The forearm of a welding robot is open on both sides: one side holds a belt drive, the other a cable box. One design of cover shall close both. 800 a year.

Datum: the cover's joint face and the middle of the forearm's long face; x towards the wrist, y across.

- Forearm face: flat, a long shape with round ends whose centres lie 388 mm apart, 149 mm wide. The opening in it is 114 mm wide. A foam gasket lies between, squeezed to 1 mm.
- M4 threads, the same on both sides as seen from outside: (−259, 0), (−41, −65), (56, −65), (109, −65), (109, 65), (259, 0).
- Contents stand up to 14 mm above the joint face; the cable box is 96 mm wide at that height.
- Spatter, dust and splashes, IP54. The forearm moves fast, so weight counts.

Spatter rules out a thin plastic shell, and a dish 534 mm long with a stiff rim would be wasteful to mill. I cast it in A356 in sand, rim down, then face the rim and drill it.

The inside is 16 mm high, 2 mm above the tallest contents. At the height of the cable box it is still about 103 mm wide. With a 4 mm top the cover stands 20 mm high. Its sides lean inward, which gives the draft and sheds spatter.

The rim is 146 mm wide outside and about 115 mm inside. That leaves a band of some 15 mm for the gasket, with the screws in its middle. Each M4 head sits in a spot face with 6 mm of metal under it, cut down through the sloping side so that a straight key reaches it.

As both faces carry the same pattern from outside, one pattern plate and one drilling program serve both sides.

The part in FreeCAD (millimetres):

```python
"""Side cover."""

import FreeCAD as App
import Part
from FreeCAD import Vector

FOREARM_LENGTH = 800
CLEAR = {3: 3.4, 4: 4.5, 5: 5.5, 6: 6.6, 8: 9, 10: 11, 12: 13.5}
STOCK = 3  # on the machined faces of castings

FOREARM_REAR = 412
OPENING_HALF = 57
COVER_HALF, COVER_TOP_HALF, COVER_HEIGHT, COVER_WALL = 73, 55, 20, 4
COVER_MID, COVER_RUN = (FOREARM_REAR + FOREARM_LENGTH) / 2, FOREARM_LENGTH - FOREARM_REAR
COVER_BOLTS = [(x - COVER_MID, z) for x, z in ((565, -65), (662, -65), (715, -65), (865, 0), (715, 65), (347, 0))]


def racetrack(half_section, run):
    """A half section (r, z) led round two ends that lie `run` apart along x."""
    parts = []
    for sign in (1, -1):
        centre = Vector(sign * run / 2, 0, 0)
        end = half_section.rotated(Vector(0, 0, 0), Vector(0, 0, 1), -90 * sign).translated(centre)
        parts.append(end.revolve(centre, Vector(0, 0, 1), 180))
        parts.append(end.extrude(Vector(-sign * run, 0, 0)))
    return parts[0].multiFuse(parts[1:]).removeSplitter()


def side_cover_form():
    top = Vector(COVER_TOP_HALF, 0, COVER_HEIGHT)
    shoulder = Vector(COVER_HALF - 0.2, 0, 5)
    outline = Part.makePolygon([top, Vector(0, 0, COVER_HEIGHT), Vector(0, 0, -STOCK), Vector(COVER_HALF + 0.3, 0, -STOCK), shoulder])
    arc = Part.Arc(shoulder, Vector(COVER_HALF - 6.5, 0, 15), top).toShape()
    return racetrack(Part.Face(Part.Wire(outline.Edges + [arc])), COVER_RUN)


def side_cover_room():
    ceiling = COVER_HEIGHT - COVER_WALL
    points = [(0, -STOCK - 1), (OPENING_HALF + 1, -STOCK - 1), (OPENING_HALF, 7), (COVER_TOP_HALF - 5, ceiling), (0, ceiling)]
    outline = Part.makePolygon([Vector(r, 0, z) for r, z in points + points[:1]])
    return racetrack(Part.Face(outline), COVER_RUN)


def joint_face():
    """All that is milled away below the joint face."""
    length, width = COVER_RUN + 170, 170
    return Part.makeBox(length, width, STOCK + 1, Vector(-length / 2, -width / 2, -STOCK - 1))


def screw_holes():
    """Through holes for M4 screws, with the seats of their heads at z = 6."""
    tools = []
    for x, y in COVER_BOLTS:
        tools.append(Part.makeCylinder(CLEAR[4] / 2, 6 + 1, Vector(x, y, -1)))
        tools.append(Part.makeCylinder(8 / 2, 14, Vector(x, y, 6)))
    return tools


piece = side_cover_form().cut(side_cover_room())
piece = piece.cut(joint_face())
for tool in screw_holes():
    piece = piece.cut(tool)

result = piece.removeSplitter()
Part.show(result)
```
